The tray of a laptop's optical drive needs a front that closes the opening in the case's side wall and moves out with the tray.

Measure from the middle of the drive, up from its underside and outward from the tray's end face. The opening is 128.5 mm wide, from 0.25 mm below the underside to the deck at 11.3 mm. Toward the computer's front its floor slopes up, from 37.25 to 41.25 mm out, and stays 4.15 mm up from there on. The case's outer face leans inward by 1° on its way down: it is 2.12 mm out under the deck and 1.93 mm out at the height of the underside.

The tray has two sockets, 5.5 to 8.1 mm up and 10 mm deep, each from 56 to 58.05 mm to the side. Deeper than 6.95 mm they widen outward to 59 mm. Its eject button, 12 x 2.6 mm, is centred 20 mm toward the front and 6.8 mm up, and sticks out 2 mm. An emergency release for a wire lies 12 mm beyond it at the same height.

Users push the tray shut here. The material must be V-0 and match a gloss black plastic case. 200,000 a year, fitted by hand without tools.

Moulding it in the same V-0 PC-ABS as the case gives the match and the rating, and lets the fastening be part of the piece.

The plate is 2 mm thick, so its top edge ends 0.12 mm inside the case's leaning face and its lower edge stands 0.07 mm proud of it. Its outline follows the opening: 128 mm wide and 11 mm high, with a shallower wing of 6.6 mm over the raised floor. That leaves 0.25 mm at sides and floor and 0.3 mm under the deck.

Two hooks, 1 mm thick and 2.4 mm high, reach 9 mm into the tray's sockets. Their barbs stand out 0.5 mm and spring outward behind the step at 6.95 mm. On the way in each hook bends by 0.45 mm, a strain of 1.5 x 1 x 0.45 / 7² = 1.4%, which this plastic takes. The socket leaves 1 mm inward for that. Sloped tips start the hooks by themselves.

The eject button gets a window of 12.4 x 3 mm, and the release wire a 1.3 mm hole.

CAD program (OpenSCAD, mm):

```openscad
/*
Drive fascia, placed as in the computer: x toward its front, y outward, z up.
The brief's datum (middle of the drive, tray's end face, drive's underside) is at (121, 188.3, 7.9).
*/

$fn = 96;
eps = 0.01;

HALF = 190.5;
TROUGH = 21.4;
FRAME_T = 2.2;  // the deck's thickness over the drive
PLATE_Z = TROUGH - FRAME_T;
DRIVE_X = 121;
DRIVE_Z = 7.9;
DRIVE_W = 128;
FASCIA_Y = HALF - 2.2;

// The end of the optical drive: its front fifth is a thin wing.
function drive_profile(grow, top) =
    let (
        x0 = DRIVE_X - DRIVE_W / 2 - grow,
        x1 = DRIVE_X + DRIVE_W / 2 + grow,
        wing = TRAY_Z - 0.6 - grow
    )
    [[x0, DRIVE_Z - grow], [x1 - 27, DRIVE_Z - grow], [x1 - 23, wing], [x1, wing], [x1 + grow, top], [x0 - grow, top]];

FASCIA_HOOK = 58;
BUTTON_X = DRIVE_X + 20;
TRAY_Z = DRIVE_Z + 5;

module fascia() {
    translate([0, HALF - 0.2, 0])
        rotate([90, 0, 0])
            linear_extrude(HALF - 0.2 - FASCIA_Y)
                polygon(drive_profile(0, PLATE_Z - 0.3));

    // the hooks' roots run eps into the plate
    hook = [[0, -eps], [0, 7], [0.5, 7], [0.5, 7.5], [-0.2, 9], [-1, 9], [-1, -eps]];
    for (s = [1, -1])
        translate([0, 0, TRAY_Z + 0.6])
            linear_extrude(2.4)
                polygon([for (p = hook) [DRIVE_X + s * (FASCIA_HOOK + p[0]), FASCIA_Y - p[1]]]);
}

module openings() {
    translate([BUTTON_X, HALF, TRAY_Z + 1.8])
        rotate([90, 0, 0])
            linear_extrude(HALF - FASCIA_Y + eps) {
                square([12.4, 3], center = true);
                translate([12, 0])
                    circle(r = 0.65);  // emergency release
            }
}

difference() {
    fascia();
    openings();
}
```
